The main water wheel of a pool cleaner is made in two halves that meet at its mid-plane; design the right one. Take z along the axis, outward from that plane.

A 21 mm wide jet of dirty water, 1.2 l/s at 3.4 m/s, strikes in the mid-plane, 28 mm off the axis, and should give about 0.08 N m at 300 rpm, anticlockwise as seen from this half's outer end. Keep within 45 mm radius inside z 50. A ball bearing, bore 17, sits from z 53 to 63; its inner ring is plastic and must not be burst. Two rollers, 22 mm across and 12 wide, centred at z 34.6, stand 26.1 mm either side of the axis on a fork that pivots 60 mm away. This half must rock the fork 3° each way, exactly opposite to the other half's fork. The push is 25 N, with knocks of 150 N. Flooded, chlorinated, ungreased. 40,000 a year.

Acetal slides wet without grease, and its copolymer stands a pool's chlorine, so disc, vanes, eccentric and journal are one moulding. It must be the copolymer: chlorine attacks the homopolymer much sooner.

Six curved vanes, 20 mm long in each half, run from a 37 mm hub to 41 mm radius under an 88 mm disc. At the hub they leave about 16 mm between them for twigs. Three degrees at 60 mm needs a throw of 3.2 mm, and the eccentric is 30 mm across at the rollers' middle, 0.2 mm less than the gap between them.

The shaft is cored from the middle and open at its end, which keeps walls even and lets it flood. A 150 N knock puts about 120 N on the near bearing; at the 21 mm shoulder that is 2,100 N mm over 590 mm³, under 4 MPa.

Twelve small ribs grip the bearing by 0.09 mm. They are too broad and low to crush, so the hollow shaft and the bearing's ring, acetal too, give instead. Even alone the ring would stretch by only 0.5%, which is about 15 MPa of the 60 it bears. At the weld face a raised step runs round 320° only, so the halves join in one position.

The model, in CadQuery:

```python
"""Turbine right half."""

from math import cos, radians, sin, tan
import cadquery as cq

SLIGHT = 0.6  # draft of ribs, bosses, bores and journals
DISC_D, DISC_X, DISC_THICK, HUB_D, VANE_R, VANE_THICK, VANES = 88, 20, 2, 37, 41, 2.2, 6
ECCENTRIC_D, THROW, ECCENTRIC_END_X, SHOULDER_D, JOURNAL_GRIP, KNURLS = 30, 3.2, 40.2, 21, 7.8, 12
BEARING_BORE = 17
BEARING_WIDE = 10
BEARING_X = 53
ROLLER_WIDE = 12
ROLLER_PLAY = 0.4
FORK_X = 41
ROLLER_X = FORK_X - ROLLER_PLAY - ROLLER_WIDE / 2


def lean(high, draft=SLIGHT):
    return high * tan(radians(draft))


def polar(radius, angle):
    return radius * cos(radians(angle)), radius * sin(radians(angle))


def post(d, z0, z1, y=0):
    """Round boss, d across at z0, that narrows toward z1."""
    high = abs(z1 - z0)
    cone = cq.Solid.makeCone(
        d / 2, d / 2 - lean(high), high, cq.Vector(0, y, z0), cq.Vector(0, 0, 1 if z1 > z0 else -1)
    )
    return cq.Workplane(obj=cone)


back, hub_bore = DISC_X + DISC_THICK, HUB_D - 4.6
eccentric = ECCENTRIC_D + 2 * lean(ROLLER_X - back)
end = BEARING_X + BEARING_WIDE

body = cq.Workplane("XY", origin=(0, 0, DISC_X)).circle(DISC_D / 2).extrude(DISC_THICK)
body = body.union(post(HUB_D, DISC_X, 0))

vane = (
    cq.Workplane("XY", origin=(0, 0, DISC_X))
    .moveTo(*polar(HUB_D / 2 - 1, 0))
    .threePointArc(polar(30, 2), polar(VANE_R - VANE_THICK / 2, -13))
    .wire()
    .offset2D(VANE_THICK / 2)
    .extrude(-DISC_X, taper=SLIGHT)
)
for k in range(VANES):
    body = body.union(vane.rotate((0, 0, 0), (0, 0, 1), k * 360 / VANES))

body = body.union(post(eccentric, back, ECCENTRIC_END_X, THROW))
body = body.union(post(SHOULDER_D, ECCENTRIC_END_X, BEARING_X))

# The journal has a straight knurl, 0.09 larger across its ribs than the bearing's bore
seat = BEARING_BORE / 2 + 0.045
journal = post(BEARING_BORE - 0.5, BEARING_X, end)
rib = (
    cq.Workplane("XY", origin=(0, 0, BEARING_X))
    .rect(2 * (seat + 1), 1.6)
    .extrude(BEARING_WIDE, taper=SLIGHT)
)
for k in range(KNURLS // 2):
    journal = journal.union(rib.rotate((0, 0, 0), (0, 0, 1), (k + 0.5) * 360 / KNURLS))
envelope = (
    cq.Workplane("XZ")
    .polyline([(0, BEARING_X), (seat, BEARING_X), (seat, BEARING_X + JOURNAL_GRIP), (seat - 0.9, end), (0, end)])
    .close()
    .revolve(360, (0, 0), (0, 1))
)
body = body.union(journal.intersect(envelope))

# Cored from the middle, and open at the end so that it floods
body = (
    body.cut(post(hub_bore, 0, DISC_X))
    .cut(post(eccentric - 5, DISC_X, ECCENTRIC_END_X - 2.2, THROW))
    .cut(post(SHOULDER_D - 4.8, ECCENTRIC_END_X - 2.2, BEARING_X - 2.2))
    .cut(post(BEARING_BORE - 4.4, BEARING_X - 2.2, end))
)

step = hub_bore / 2 + 1
tongue = (
    cq.Workplane("XY")
    .moveTo(*polar(hub_bore / 2, -160))
    .threePointArc(polar(hub_bore / 2, 0), polar(hub_bore / 2, 160))
    .lineTo(*polar(step, 160))
    .threePointArc(polar(step, 0), polar(step, -160))
    .close()
    .extrude(-1.8, taper=2)
)

result = body.union(tongue)
```
